Between an actuator's output and its position cams, this gear makes the first reduction and drives the second. Datum: the deck on which its axle stands.

- Driver: a steel pinion, module 0.7, 14 teeth, 20 degrees, 28 mm away, with teeth from 0.5 to 5.5 mm up.
- Driven: a plastic wheel, module 0.7, 66 teeth, also 28 mm away, with teeth from 6.5 to 9.5 mm up.
- Each stage reduces 66 to 14.
- Axle: a fixed steel shoulder, 4 mm in diameter. A washer, 8 mm across, ends 1 mm up; the axle's head begins at 10 mm. The gear needs 0.2 mm of play between them.
- Load: a few roller switches; under 2 rpm, both ways.
- No oiling for life. It must not bind when warm.
- 1,500 a year.

Two sets of teeth that must stay in step, a light load and no oil call for one moulding in acetal, which runs dry on a steel axle.

The lower wheel has 66 teeth, is 47.6 mm across and 3 mm thick. With its underside just above the washer it reaches from 1.1 to 4.1 mm, wholly within the driver's teeth and 2.4 mm clear of the driven wheel.

The 14-tooth pinion continues upward from it to a total height of 8.8 mm, which leaves the 0.2 mm of play in the 9 mm between washer and head. It covers the driven wheel's full width. Under its teeth almost 2 mm of wall remains round the bore.

The bore is 4.15 mm, and each tooth is thinned by about 0.1 mm, so warmth and moulding errors don't make it bind.

The flat underside takes three gates in a ring, which fill the disc evenly and help to keep it round.

The model, in CadQuery:

```python
"""Idler gear. Its underside lies on z = 0, which is 1.1 mm above the deck."""

import math
import cadquery as cq


def polar(r, angle, about=(0, 0)):
    return (about[0] + r * math.cos(math.radians(angle)), about[1] + r * math.sin(math.radians(angle)))


PRESSURE, BACKLASH = 20, 0.07  # degrees; modules taken off each tooth
COUNTING = (0.7, 14, 66)
COUNT_FACE = 3
IDLER_H = 9.8
IDLER_AXLE = 4


def gear(module, teeth, backlash=BACKLASH, tip=1, root=1.25):
    """The outline of an involute wheel, with a tooth on +x."""
    pitch = module * teeth / 2
    base, top, bottom = pitch * math.cos(math.radians(PRESSURE)), pitch + tip * module, pitch - root * module
    foot = max(base, bottom)

    def involute(r):
        angle = math.acos(min(base / r, 1))
        return math.tan(angle) - angle

    def half(r):
        return math.degrees(module * (math.pi / 2 - backlash) / (2 * pitch) + involute(pitch) - involute(r))

    step, flank = 360 / teeth, (foot + top) / 2
    outline = cq.Workplane("XY").moveTo(*polar(bottom, -half(foot)))
    for middle in (k * step for k in range(teeth)):
        if foot > bottom:
            outline = outline.lineTo(*polar(foot, middle - half(foot)))
        outline = (
            outline
            .threePointArc(polar(flank, middle - half(flank)), polar(top, middle - half(top)))
            .threePointArc(polar(top, middle), polar(top, middle + half(top)))
            .threePointArc(polar(flank, middle + half(flank)), polar(foot, middle + half(foot)))
        )
        if foot > bottom:
            outline = outline.lineTo(*polar(bottom, middle + half(foot)))
        outline = outline.threePointArc(polar(bottom, middle + step / 2), polar(bottom, middle + step - half(foot)))
    return outline.close()


COUNT_BACKLASH = 0.14

idler = (
    gear(COUNTING[0], COUNTING[2], COUNT_BACKLASH).extrude(COUNT_FACE)
    .union(gear(*COUNTING[:2], COUNT_BACKLASH).extrude(IDLER_H - 1))
    .faces(">Z").workplane(origin=(0, 0, 0))
    .hole(IDLER_AXLE + 2 * 0.075)
)

result = idler
```
